- The pin passes a closing solenoid's stroke through its fixed core to a prop that holds back charged springs.
- Positions run from the core's outer end face, positive toward the plunger.
- Core: magnetic steel, bored 4.1 mm from 0 to 11.2 mm.
- Plunger: magnetic steel, its face at 13.2 mm when at rest; it moves 2 mm to meet the core. A 6.5 mm pocket runs in to 22 mm and ends in a drill cone. From there a reamed 3 mm hole goes through to 33.2 mm.
- A return spring of 5 mm inside diameter surrounds the pin and pushes the plunger away from the core. The pin must end this return at the 2 mm gap, against the core's outer face.
- The prop's pad stands at -4.5 mm and is met after 0.5 mm of free travel.
- Peak push 90 N, 3,000 operations, no regreasing.
- Needed: 1,500 a year.

A pin of ordinary steel would bridge the 2 mm working gap between core and plunger and carry flux past it, which weakens the pull. Stainless 303 is practically non-magnetic and turns well.

The pin is cut from 4 mm bright bar. The bar's own surface runs in the 4.1 mm bore and passes inside the return spring, so only the ends need work. At the plunger end it steps down to a knurled 3.05 mm seat, pressed into the 3 mm hole. The step lands on the pocket's drill cone, so the push goes through a shoulder and not through the knurl.

A groove of 3.2 mm diameter just outside the core takes a retaining clip, which stops the return at the core's outer face. This neck is the push's smallest section: 90 N / 8.0 mm2 = 11 MPa. The tip stands 4 mm out of the core, which leaves the 0.5 mm of free travel. The whole pin is 37.2 mm long.

CAD program (CadQuery, mm):

```python
"""Push pin. z runs toward the plunger; the core's outer end face, where the brief's positions start, lies at z = -1.2."""

import math
import cadquery as cq


def polar(centre, radius, angle):
    return (centre[0] + radius * math.cos(math.radians(angle)), centre[1] + radius * math.sin(math.radians(angle)))


KNURL = 0.05
LATCH = (362, 225)
TRIP_REACH = 58
TRIP_ANGLE = -50
TRIP_SHAFT = polar(LATCH, TRIP_REACH, TRIP_ANGLE)
BUTTON_PAD = TRIP_SHAFT[0] + 4
CORE_HEAD = 1.2
CLOSING_COIL_Y = 408
CLOSING_POCKET = 21
CLOSING_TAIL = 32
PUSH_PIN_D = 4
PUSH_PIN_SEAT = 3
CLIPS = {4: (3.2, 7, 0.6), 6: (4, 9, 0.7), 8: (6, 12, 0.7), 10: (8, 16, 1), 12: (9, 18.5, 1.1), 14: (12, 23, 1.3)}  # DIN 6799 by shaft


def turned(start, *steps, lead=0.3):
    """A round piece along z from start; each step is a diameter and where it ends. Both ends are chamfered."""
    corners, z = [], start
    for d, end in steps:
        corners += [(d / 2, z), (d / 2, end)]
        z = end
    first, last = corners[0][0], corners[-1][0]
    corners = [(0, start), (first - lead, start), (first, start + lead), *corners[1:-1], (last, z - lead), (last - lead, z), (0, z)]
    return cq.Workplane("XZ").polyline(corners).close().revolve(360, (0, 0, 0), (0, 1, 0))


# Non-magnetic; its clip stops the plunger's return against the core's head
neck, _, t = CLIPS[PUSH_PIN_D]
result = turned(
    BUTTON_PAD - 0.5 - CLOSING_COIL_Y,
    (PUSH_PIN_D, -CORE_HEAD - t),
    (neck, 0.05 - CORE_HEAD),
    (PUSH_PIN_D, CLOSING_POCKET + 0.6),
    (PUSH_PIN_SEAT + KNURL, CLOSING_TAIL),
)
```
